A weighing bucket takes up to 20 kg of dry granules and drops them through flaps in its floor, about 900 times an hour. You design the wall at either end.

Heights are from the platform deck. The bucket's long sides have inner faces 270 mm apart and end at 600 mm; the wall is welded between them. Just under the wall, a flap that rises outward at 30° passes the line of the inner face at 224 mm, and must swing freely. On the outside, a thick ledge at 566 to 578 mm hangs the bucket on its load cells. Also outside, at 446 mm, a bracket takes a cylinder's 750 N, acting vertically 69 mm from the wall's inner face. The bracket is 8 mm thick and welded on from 430 to 476 mm.

Granules rub down the inner face all day. Weight counts, since the load cells carry it. 48 a year.

The wall is a plain rectangle, 270 by 369 mm, laser-cut from 3 mm stainless 304, with a backing plate welded on outside for the cylinder's bracket. Granules slide down it all day and would wear paint off, so it stays bare.

The product's pressure is small. At 0.8 kg a litre and full depth it is 2.9 kPa, and a strip across the 270 mm width sees 0.0029 × 270² / 8 / 1.5 = 18 N/mm². At 3 mm the wall weighs 2.4 kg.

The lower edge is at 231 mm. That leaves about 5 mm to the flap at the closest point, so it swings without touching.

The weak place is the cylinder's bracket. On the 3 mm alone it would bring 750 N × 66 mm = 50 N m into the middle of a thin plate at every stroke. The ledge stiffens only the top. Around the bracket's 46 mm root the wall would bend to about 50,000 / (2π × 23) / 1.5 = 230 N/mm². Stainless 304 yields at about 210, and beside a weld it stands only some 80 for two million strokes, which come in 2,200 hours. So 3 mm alone would crack here.

The bracket therefore stands on a backing plate of 10 mm stainless 304, from 403 to 503 mm and right across the wall, welded all round and to both long sides. The bracket's designer is asked to make it 10 mm shorter at the root, so that the cylinder stays where it is. That cuts the stress to about 750 × 56 / (2π × 23) / 16.7 = 17 N/mm². The plate adds 2.1 kg, which makes 4.5 kg in all. The spot still has to be tested for fatigue, and so do the welds along the plate's upper and lower edges, where the wall is 3 mm again.

CAD program (CadQuery, mm):

```python
"""Bucket end."""

import cadquery as cq

BUCKET_X = 195
BUCKET_HALF = 135
BUCKET_TOP = 600
FLAP_Z = 265


def make_bucket_end():
    bottom = FLAP_Z - 34
    piece = (
        cq.Workplane("YZ", origin=(BUCKET_X, 0, (bottom + BUCKET_TOP) / 2))
        .rect(2 * BUCKET_HALF, BUCKET_TOP - bottom)
        .extrude(3)
    )
    backing = (
        cq.Workplane("YZ", origin=(BUCKET_X + 3, 0, (403 + 503) / 2))
        .rect(2 * BUCKET_HALF, 503 - 403)
        .extrude(10)
    )  # backing plate, welded on under the cylinder's bracket
    return piece.union(backing)


result = make_bucket_end()
```
